- Two belt drives in a robot's forearm each need a pair of equal pulleys, one on the motor and one on the driven shaft. This part serves all four places, 6,000 a year.
- Belts: HTD 5M, 9 mm wide; 400 mm long on 150 mm centres, and 600 mm on 250 mm. Strand tension is 20 N.
- Shaft: 8 mm, with a 2 x 2 x 6 mm round-ended key standing 0.8 mm proud.
- Datum: the 12 mm shoulder that the pulley sits against. The shaft ends 12 mm beyond it and has an M3 thread.
- Belt's middle: 7.5 mm from the datum.
- At the driven shaft a fixed seal housing, 32 mm across, reaches 1 mm past the datum.
- A loose disc, 36 mm across, closes the outer end under the M3 screw.
- Torque 0.32 N m, peak 0.95; up to 6,000 rpm.

Belt length less twice the centres leaves 100 mm, or 20 teeth at 5 mm pitch, for both drives. The toothed face is 10 mm long for the 9 mm belt and runs from 2.5 to 12.5 mm, so its middle lies at 7.5 mm. It ends 0.5 mm beyond the shaft, so the end screw clamps the pulley and not the shaft.

One flange, 36 mm across and 1 mm thick, is turned in one piece with the pulley. The outer end stays open, so the grooves can be milled straight in and the belt slipped on before the disc. A 12 mm nose, 1.5 mm long, holds the flange 0.5 mm clear of the seal housing.

The peak torque puts 0.95 / 0.004 = 237 N on the key. Over 0.8 x 4 mm of straight flank that is 74 MPa, well within 6061-T6, which also keeps inertia low. The piece is turned and reamed, and the keyway broached right through.

The part in build123d (millimetres):

```python
"""Pulley."""

from collections import namedtuple
from functools import cache
from build123d import *

Servo = namedtuple("Servo", "square pilot pcd screw plate frame brake encoder encoder_d collar shoulder shaft tip key end_screw seal")
SERVO_100 = Servo(60, 50, 70, 4, 6, 48, 22, 22, 40, 12, 12, 8, 24, 2, 3, (12, 20, 4))
PULLEY_TEETH = 20
PULLEY_L = 12.5
PULLEY_FACE = 10
PULLEY_FLANGE = 36
PULLEY_D = 30.7
GROOVE_D = 3.3
GROOVE_DEPTH = 2.2
KEYED_HUB_D = 12  # the hubs' noses on the 8 mm shafts, with a wall over their keyways (DIN 6885)


def rectangle(x0, x1, y0, y1, r=0):
    return [(x0, y0, r), (x1, y0, r), (x1, y1, r), (x0, y1, r)]


def outline(corners):
    """A face from (x, y, radius) corners."""
    if sum(a[0] * b[1] - b[0] * a[1] for a, b in zip(corners, corners[1:] + corners[:1])) < 0:
        corners = corners[::-1]
    with BuildSketch() as sketch:
        Polygon(*[c[:2] for c in corners], align=None)
        for x, y, r in corners:
            if r:
                fillet(sketch.vertices().sort_by_distance((x, y, 0))[0], r)
    return sketch.face()


def slab(corners, sketch_plane, start, end):
    return Solid.extrude(sketch_plane.offset(start) * outline(corners), sketch_plane.z_dir * (end - start))


def spun(profile, place=Location()):
    """A solid of revolution from (radius, height) points."""
    points = [(r, 0, z) for k, (r, z) in enumerate(profile) if (r, z) != profile[k - 1]]
    return place * Solid.revolve(Face(Wire.make_polygon(points)), 360, Axis.Z)


Turned = namedtuple("Turned", "start outside inside edge", defaults=[(), 0.3])


def contour(shape, inside=False):
    """The (radius, z) points of a turned piece's outside or bore, with a chamfer on each edge that stands out."""
    steps, sign = (shape.inside, -1) if inside else (shape.outside, 1)
    points, z = [], shape.start
    for k, (d, end) in enumerate(steps):
        r, c, drilled = d / 2, shape.edge * (d > 0), inside and d < 15
        before = c * (k == 0 or not drilled and sign * (d - steps[k - 1][0]) > 2 * c)
        after = c * (k == len(steps) - 1 or not drilled and sign * (d - steps[k + 1][0]) > 2 * c)
        points += [(r - sign * before, z), (r, z + before), (r, end - after), (r - sign * after, end)]
        z = end
    return list(dict.fromkeys(points))


def turned(shape):
    return spun(contour(shape) + (contour(shape, True) or [(0, shape.start), (0, shape.outside[-1][1])])[::-1])


def keyway(d, width, start, end):
    """In a hub, toward +x."""
    return slab(rectangle(0, d / 2 + width / 2, -width / 2, width / 2), Plane.XY, start, end)


PULLEY = Turned(0, ((KEYED_HUB_D, 1.5), (PULLEY_FLANGE, PULLEY_L - PULLEY_FACE), (PULLEY_D, PULLEY_L)), ((SERVO_100.shaft, PULLEY_L),), 0.2)


@cache
def make_pulley():
    with BuildPart() as pulley:
        add(turned(PULLEY))
        with BuildSketch(Plane.XY.offset(PULLEY_L)):
            with PolarLocations(PULLEY_D / 2, PULLEY_TEETH):
                SlotOverall(2 * GROOVE_DEPTH, GROOVE_D)
        extrude(amount=-PULLEY_FACE, mode=Mode.SUBTRACT)
        add(keyway(SERVO_100.shaft, SERVO_100.key, 0, PULLEY_L), mode=Mode.SUBTRACT)
    return pulley.part


result = make_pulley()
```
